Purpose: close the inboard end of a drone's detachable right wing and hold everything that meets the fuselage there.

Datum: main spar axis in the joint plane. Sizes in mm, aft and up.
- Section at the joint: chord 443, nose 134 ahead, chord line 16 down, 14% thick, 4% camber. Per 100 outboard the nose falls back 3.85 and the tail comes forward 9.35. Skins 0.8 thick are bonded round it with 0.2 of adhesive.
- Spar tubes: 30 diameter at the datum; 16 at 135 aft, 6 down. They begin 2.5 outboard of the joint, take the fuselage's joiner tubes through the rib, and carry the bending. The plastic skins shrink along them by up to 1.8 in the cold, so the rib must slide.
- Connector plugs, 10 deep: 20 diameter at 35 and 61 aft, 8 down; 12 diameter at 87 aft, 4 down. Each has a keyway 3.1 wide and 1.2 deep along its aft side. Mating pushes them outboard.
- Two draw latches on top, 59 ahead and 132 aft, 200 N each. The lever half needs a pocket 22 wide, 46 long from the joint and about 10 deep, with two 2.2 mm tapping screws.
- 60 a year; -20 to 40 °C.

Tube seats, plug seats and latch pockets at different depths in one thin aerofoil call for sintering, in PA12.

- The joint face is a plate of 2.5 mm. Round it runs a flange 1 mm thick, set 1.0 under the outer surface: the skin plus its adhesive.
- The flange is only 12 deep at nose and tail, enough for the bond. Between the latches it is 51 deep, since the lever pockets reach 46 and have a 3 mm rim.
- The spar bores are 30.3 and 16.3, in bosses 36 long. Adhesive fills the 0.3 of play, but the tubes are waxed there, so the rib slides as the skins shrink, and the length keeps it square.
- Each plug seat ends in a shoulder that takes the mating push, with an opening for the leads.
- Pads 7.5 thick under the pocket floors hold the latch screws' pilot holes, 6.3 deep.

The part in CadQuery (millimetres):

```python
"""Right root rib, built as the left one and then mirrored.

x runs left from the aircraft's centre plane, y aft from its nose tip, z up; the brief's datum lies at (-155, 665, 432) in the result.
"""

import math
import cadquery as cq

WING_WALL = 0.8
GLUE = 0.2  # bond line under a skin
FIT = 0.3  # a tube, pin or connector in a sintered or laser-cut seat
LEAD_IN = 0.5
PILOT = {2.2: 1.7, 2.9: 2.3}  # pilot holes for tapping screws
ROOT_X = 155
WING_Z = 416
ROOT_LE, ROOT_TE, LE_SWEEP, TE_SWEEP = 531, 974, 0.0385, -0.0935
WING_THICK, WING_CAMBER, WING_EDGE = 0.14, 0.04, 1.0  # half of the trailing edge is one skin
MAIN_SPAR = (665, 432)
REAR_SPAR = (800, 426)
MAIN_D = 30
REAR_D = 16
ROOT_LATCHES = (606, 797)
ROOT_POWERS = [(700, 424), (726, 424)]
ROOT_SIGNAL = (752, 428)
SADDLE_LAP = 12
LATCH_POCKET, LATCH_DEPTH, LATCH_PAD = (22, -26, 46), 9, 3
LATCH_SCREWS = [(38, -4.5), (38, 4.5)]
POWER_D, SIGNAL_D, PLUG_DEPTH = 20, 12, 10  # blind-mate connectors
KEYWAY = (3.1, 1.2)
SHOULDER = 1.5
LENGTH = 51
UNDER = WING_WALL + GLUE


def spanwise(d, at, length):
    return cq.Workplane("YZ", origin=(ROOT_X, *at)).circle(d / 2).extrude(length)


def bore(d, at, length):
    """A spanwise hole from the root face, with a lead-in there."""
    return (
        cq.Workplane("XZ", origin=(ROOT_X, *at))
        .polyline([
            (-LEAD_IN, 0),
            (-LEAD_IN, d / 2 + 2 * LEAD_IN),
            (LEAD_IN, d / 2),
            (length, d / 2),
            (length, 0),
        ])
        .close()
        .revolve(360, (0, 0), (1, 0))
    )


def leading(x):
    return ROOT_LE + LE_SWEEP * (x - ROOT_X)


def trailing(x):
    return ROOT_TE + TE_SWEEP * (x - ROOT_X)


def wing_point(x, t, wall=0):
    """The point at t: -1 is the trailing edge below, 0 the nose, 1 the trailing edge above."""
    chord = trailing(x) - leading(x)

    def on(t):
        u, r = t * t, abs(t)
        half = 5 * WING_THICK * chord * (0.2969 * r - 0.126 * u - 0.3516 * u ** 2 + 0.2843 * u ** 3 - 0.1036 * u ** 4) + WING_EDGE * u
        z = WING_CAMBER * chord * u * (1 - u) * (1 - 0.625 * u) / 0.18 + (half if t > 0 else -half)
        return cq.Vector(x, leading(x) + u * chord, WING_Z + z)

    way = (on(t + 0.001) - on(t - 0.001)).normalized()
    return on(t) + cq.Vector(0, way.z, -way.y) * wall


def foil_wire(x, wall, end):
    """A closed section, cut off square at that share of the chord."""
    points = [wing_point(x, k / 14 * math.sqrt(end), wall) for k in range(-14, 15)]
    return cq.Wire.assembleEdges([
        cq.Edge.makeSpline(points, parameters=[float(k) for k in range(29)]),
        cq.Edge.makeLine(points[-1], points[0]),
    ])


def wing(x0, x1, wall, end):
    return cq.Workplane(obj=cq.Solid.makeLoft([foil_wire(x, wall, end) for x in (x0, x1)], True))


def latch_block(y, z, z0, grow=0):
    width, x0, x1 = LATCH_POCKET
    return (
        cq.Workplane("XY", origin=(ROOT_X + (x0 + x1) / 2, y, z + z0))
        .rect(x1 - x0 + 2 * grow, width + 2 * grow)
        .extrude(30 - z0)
        .edges("|Z")
        .fillet(6.5 + grow)
    )


def connector_seat(d, at):
    """A bore with a key and a shoulder, and a way on for the leads."""
    y, z = at
    key = cq.Workplane(
        "XY", origin=(ROOT_X + 3 * LEAD_IN, y + d / 2 - KEYWAY[1] + FIT / 2, z)
    ).box(2 * PLUG_DEPTH - 3 * LEAD_IN, d, KEYWAY[0] - FIT, centered=(False, False, True))
    return (
        bore(d + FIT, at, PLUG_DEPTH)
        .union(spanwise(d - 2 * SHOULDER, at, 1.5 * PLUG_DEPTH))
        .cut(key)
    )


def latch_height(y):
    t = math.sqrt((y - ROOT_LE) / (ROOT_TE - ROOT_LE))
    return round(wing_point(ROOT_X, t).z) - LATCH_DEPTH - 1


SPARS = [(MAIN_SPAR, MAIN_D), (REAR_SPAR, REAR_D)]
ROOT_PLUGS = [(at, POWER_D) for at in ROOT_POWERS] + [(ROOT_SIGNAL, SIGNAL_D)]
ROOT_LATCH_AT = [(y, latch_height(y)) for y in ROOT_LATCHES]

# the room inside the flange, around the seats for tubes, connectors and latches
room = wing(ROOT_X + 2.5, ROOT_X + LENGTH + 2.5, UNDER + 1, 0.9)
for at, d in SPARS:
    room = room.cut(spanwise(d + 4, at, 36))
for at, d in ROOT_PLUGS:
    room = room.cut(spanwise(d + 4, at, PLUG_DEPTH + SHOULDER))
for y, z in ROOT_LATCH_AT:
    room = room.cut(latch_block(y, z, -7.5, LATCH_PAD))

rib = wing(ROOT_X, ROOT_X + LENGTH, UNDER, 0.96).cut(room)

# the flange is short ahead of and behind the seats
keep = [at[0] + s * (d / 2 + 4) for at, d in SPARS for s in (-1, 1)]
keep += [y + s * 14.5 for y in ROOT_LATCHES for s in (-1, 1)]
for y0, y1 in ((400, min(keep)), (max(keep), 1100)):
    rib = rib.cut(
        cq.Workplane("XY", origin=(ROOT_X + SADDLE_LAP, y0, 380))
        .box(LENGTH + 1 - SADDLE_LAP, y1 - y0, 120, centered=False)
    )

for at, d in SPARS:
    rib = rib.cut(bore(d + FIT, at, LENGTH + 1))
for at, d in ROOT_PLUGS:
    rib = rib.cut(connector_seat(d, at))
for y, z in ROOT_LATCH_AT:
    pilots = (
        cq.Workplane("XY", origin=(ROOT_X, y, z - 6.3))
        .pushPoints(LATCH_SCREWS)
        .circle(PILOT[2.2] / 2)
        .extrude(7.3)
    )
    rib = rib.cut(latch_block(y, z, 0)).cut(pilots)

result = rib.mirror("YZ")
```
